Each landing leg of a drone is held to the flat underside of the body by a socket. The body meets it there with a hollow pad, whose outline runs 5 mm outside the screws' centres. From the leg's axis, with x pointing outward, the body has M4 threads at x = -19, y = ±17 and at x = 14.5, y = ±9; the leg is an 18 x 1.5 mm aluminium tube that enters vertically, has a 3.4 mm cross hole along y, 15 mm below the body, and starts to bend outward 33 mm below it. In a hard landing the ground pushes up with 194 N at a point 168 mm outward of the axis. The leg must neither turn nor drop out, and must come off with hand tools. Outdoor use with daily washing; 12,000 pieces a year.

A landing tries to lever the socket off the body, tipping it over the outer edge of the body's pad, 19.5 mm from the leg's axis. The moment about that edge is 194 N x 0.1485 m = 29 N·m, which the inner screws hold at a lever of 38.5 mm: about 375 N each. That is modest, so the part can be moulded in PA6-GF30, which doesn't corrode.

A flange 4.5 mm thick covers the four screws, and three gussets 3 mm thick carry the load from it into the collar. The inside corners are rounded, 1.8 mm at collar and ears and 0.8 mm at gussets and slit, because glass-filled nylon cracks from sharp ones.

The socket is 32 mm long and ends just above the bend. The tube stops against a lip at the top, 2 mm thick at the bore's wall and 1.1 mm at its inner edge, where the drill's point cones it. One M4 screw across a slit clamps it, and an M3 screw through the cross hole keeps it from turning or dropping if the clamp creeps. Bore and cross holes are drilled in a jig after moulding, so they line up with the leg.

The model, in CadQuery:

```python
"""Leg socket."""

import math
import cadquery as cq


def sin(degrees):
    return math.sin(math.radians(degrees))


def tan(degrees):
    return math.tan(math.radians(degrees))


DRAFT = 1
RIB_FILLET = 0.8
LEG_D = 18
SOCKET_L = 32
SOCKET_FLANGE = 4.5
SOCKET_LIP = 2
LOCATOR_Z = -15
SOCKET_FILLET, LOCATOR_SEAT = 1.8, 12.2
SOCKET_SCREWS = [(-19, -17), (14.5, -9), (14.5, 9), (-19, 17)]  # x outward from the leg


def turned(points):
    """A solid of revolution about z, from (radius, z)."""
    return cq.Workplane("XZ").polyline(points).close().revolve(360, (0, 0, 0), (0, 1, 0))


def peg(d, z0, z1, x=0, y=0, draft=DRAFT):
    """A boss or core pin that stands on z0 and narrows to d at z1."""
    height = abs(z1 - z0)
    foot, tip = d / 2 + height * tan(draft), d / 2
    low, high = (foot, tip) if z1 > z0 else (tip, foot)
    return cq.Workplane(obj=cq.Solid.makeCone(low, high, height, cq.Vector(x, y, min(z0, z1)), cq.Vector(0, 0, 1)))


def drafted(sketch, z0, z1, draft=DRAFT):
    """The sketch laid on z0 and drawn to z1, narrowing as it goes."""
    prism = sketch.extrude(abs(z1 - z0), taper=draft)
    if z1 < z0:
        prism = prism.mirror("XY")
    return prism.translate((0, 0, z0))


def drilled(at, along, d, depth):
    """What a drill takes out, with its point."""
    drill = turned([(0, -1), (d / 2, -1), (d / 2, depth), (0, depth + 0.3 * d)])
    return cq.Workplane(obj=drill.val().moved(cq.Location(cq.Plane(origin=at, normal=along))))


def inside_corners(part):
    """The edges at which two faces meet in a sharp hollow corner."""
    solid = part.solids().val()
    corners = []
    for edge in solid.Edges():
        faces = edge.ancestors(solid, "Face").Faces()
        if len(faces) < 2:
            continue
        middle = edge.positionAt(0.5)
        first, other = (face.normalAt(middle) for face in faces[:2])
        if first.cross(other).Length > sin(15):
            # A step out of one face and into the other stays in the material only at a hollow corner
            if solid.isInside(middle + (first - other).normalized() * 0.01):
                corners.append(edge)
    return corners


def gusset(reach, drop, thick, z=0):
    """A drafted rib along x under a flange at z; it runs out at reach."""
    outline = (
        cq.Workplane("XZ")
        .polyline([(0, z), (reach, z), (reach - 0.1, z - 0.8), (reach / 3, z - drop), (0, z - drop)])
        .close()
        .extrude(thick, both=True)
    )
    rib = cq.Workplane("XY").moveTo(reach / 2, 0).rect(reach + 1, thick)
    return drafted(rib, z, z - drop - 1, 0.6).intersect(outline)


def leg_pad(grow):
    """The outline through a leg socket's screws, grown by so much."""
    return cq.Workplane("XY").polyline(SOCKET_SCREWS).close().offset2D(grow)


PINCH = (-18, 4.5, -24)
LOCATOR = (0, LOCATOR_SEAT, LOCATOR_Z)
# at, along, diameter, depth
SOCKET_HOLES = [
    ((0, 0, -SOCKET_L), (0, 0, 1), LEG_D, SOCKET_L - SOCKET_LIP),
    (PINCH, (0, -1, 0), 4.5, 11),
    (LOCATOR, (0, -1, 0), 3.4, 28),
]


def leg_socket_blank():
    slit = drafted(cq.Workplane("XY").moveTo(-15, 0).rect(26, 2.6), -SOCKET_L, -SOCKET_FLANGE, 0.6)
    slit = slit.faces(">Z").edges("|X").fillet(RIB_FILLET)

    clamp = cq.Sketch().push([(-16, 0)]).rect(16, 9.4).reset().vertices().fillet(1).reset()
    socket = (
        drafted(leg_pad(7), 0, -SOCKET_FLANGE)
        .union(peg(24.5, 0, -SOCKET_L))
        .union(drafted(cq.Workplane("XY").placeSketch(clamp), 0, -SOCKET_L, 0.6))
    )
    socket = socket.newObject(inside_corners(socket)).fillet(SOCKET_FILLET)
    for turn, reach in ((0, 20), (118, 22), (-118, 22)):
        socket = socket.union(gusset(reach, 24, 3, -SOCKET_FLANGE).rotate((0, 0, 0), (0, 0, 1), turn))
    socket = socket.newObject(inside_corners(socket)).fillet(RIB_FILLET)

    # Flats for the locating screw and its nut, which run out below the flange
    flat = [(LOCATOR_SEAT + (z - LOCATOR_Z) * tan(0.6), z) for z in (-SOCKET_L, LOCATOR_Z + 5)] + [(LOCATOR_SEAT + 1, LOCATOR_Z + 9), (LOCATOR_SEAT + 1, -SOCKET_L)]
    for side in (1, -1):
        socket = socket.cut(cq.Workplane("YZ").polyline([(side * y, z) for y, z in flat]).close().extrude(3.6, both=True))

    socket = socket.cut(turned([(0, 0), (7.5, 0), (7.6, -SOCKET_LIP), (8.6, -SOCKET_LIP), (8.9, 1 - SOCKET_L), (9.7, -SOCKET_L), (0, -SOCKET_L)]))
    socket = socket.cut(slit)
    for x, y in SOCKET_SCREWS:
        socket = socket.cut(peg(4.5, -SOCKET_FLANGE, 0, x, y))
        socket = socket.cut(peg(7.6, -2 * SOCKET_FLANGE, -SOCKET_FLANGE, x, y))  # flat seats for the heads
    return socket


result = leg_socket_blank()
for hole in SOCKET_HOLES:
    result = result.cut(drilled(*hole))
```
